This part stops a battery from sliding lengthwise in a mobile robot; one stands at each end of the pack, so 200 are needed a year. Measure up from the mounting plate and outward from a plane 3 mm off the pack's end. On that plane it backs a foam pad, 90 mm wide and 36 high, centred 30 mm up. The pack is 130 mm wide and rises to 74 mm. The plate starts at the same plane, ends 32 mm further out, or 22 mm in a notch 46 mm wide at the middle, and has two M4 threads 16 mm out and 70 mm apart. A kerb makes the 4.6 kg pack push with 193 N through the pad. The inside of the robot is dry.

A plain angle is enough: 2 mm 5052-H32, laser-cut, tumbled and bent once with a 2 mm inner radius. The upright is 100 mm wide and 52 high, so the pad is backed to its edges with a few millimetres to spare.

The push acts 30 mm up, 28 mm above the foot. At the bend that makes 193 × 28 / (100 × 2²/6) = 81 MPa, about half the yield, so it needs no gusset. The foot reaches 24 mm outward, away from the pack, which keeps both screws in reach from above while the pack is in place. It ends 8 mm short of the plate's edge and hangs 2 mm over the notch. Its two holes are 4.5 mm, for M4 screws.

CAD program (build123d, mm):

```python
"""Battery bracket. Holds an end of the battery. The origin lies under the face that carries the pad."""

from build123d import *

BRACKET_X, BRACKET_FOOT, BRACKET_H, BRACKET_HOLES = 50, 24, 52, [(-35, 16), (35, 16)]
BRIDGE_T = 2
BRIDGE_BEND = 2
CLEAR = {3: 3.4, 4: 4.5, 5: 5.5, 6: 6.6, 8: 9}


def outline(corners, plane=Plane.XY):
    """A face through corners (u, v), or (u, v, radius) where they are rounded."""
    with BuildSketch(plane) as face:
        Polygon(*[c[:2] for c in corners], align=None)
        for corner in corners:
            if len(corner) > 2:
                fillet(face.vertices().sort_by_distance(corner[:2])[0], corner[2])
    return face.sketch


t, r = BRIDGE_T, BRIDGE_BEND
with BuildPart() as bracket:
    extrude(outline([(0, BRACKET_H), (0, 0, r + t), (BRACKET_FOOT, 0), (BRACKET_FOOT, t), (t, t, r), (t, BRACKET_H)], Plane.YZ), BRACKET_X, both=True)
    with Locations(*BRACKET_HOLES):
        Hole(CLEAR[4] / 2)

result = bracket.part
```
